In a robot chassis's steering gear, a steel rack slides through an aluminium housing. A bearing is needed at each end of the housing, and it also serves as the end stop.

Measure from the housing's end face.
- The housing bore is 32 mm, in a round neck 50 mm across.
- The rack is ground to 27.9 mm and moves ±60 mm at up to 47 mm/s.
- At full lock, a ball joint's flat 34 mm shoulder arrives 2 mm outside the end face and must stop there, with up to 4.5 kN.
- Side load on one bearing reaches 1.5 kN.
- The gear is greased at assembly and closed by bellows.
- 400 a year.

Sliding and stopping meet in one piece: a plain bush with a flange. Phosphor bronze suits slow, greased sliding on steel and also stands the knocks at full lock.

The sleeve is 20 mm long. At 1.5 kN, 28 × 20 mm of projected area carries 2.7 MPa. Its outside is 32.06 mm, for a press fit in the 32 mm bore. Pressing closes the 28 mm bore by roughly 0.05 mm, which leaves a small running clearance on the rack.

The flange is 40 mm across and 2 mm thick, so its face lies where the shoulder must stop. The ring of contact is about 247 mm², and 4.5 kN on it gives 18 MPa. The housing's end face backs the flange.

The bush is turned from bar, with lead-ins for the press and for the rack.

CAD program (FreeCAD, mm):

```python
"""Rack bush."""

import FreeCAD as App
import Part
from FreeCAD import Vector

PRESS = 0.06
LEAD_IN = 0.5
RACK_D = 28
RACK_BUSH_D, RACK_BUSH_L, RACK_BUSH_FLANGE = 32, 20, (40, 2)


def half_section(corners):
    """The face that is revolved about Z: corners are (radius, z)."""
    points = [Vector(radius, 0, z) for radius, z in corners]
    return Part.Face(Part.makePolygon(points + points[:1]))


def flanged_bush(bore, seat, length, flange, thick):
    """Half section of a bush that is pressed into its seat; the flange's free face is z = 0."""
    a, b, c, end = bore / 2, (seat + PRESS) / 2, flange / 2, thick + length
    return [(a + LEAD_IN, 0), (c - LEAD_IN, 0), (c, LEAD_IN), (c, thick), (b, thick), (b, end - 1), (b - LEAD_IN, end), (a + LEAD_IN, end), (a, end - LEAD_IN), (a, LEAD_IN)]


RACK_BUSH = flanged_bush(RACK_D, RACK_BUSH_D, RACK_BUSH_L, *RACK_BUSH_FLANGE)

result = half_section(RACK_BUSH).revolve(Vector(0, 0, 0), Vector(0, 0, 1), 360)
Part.show(result)
```
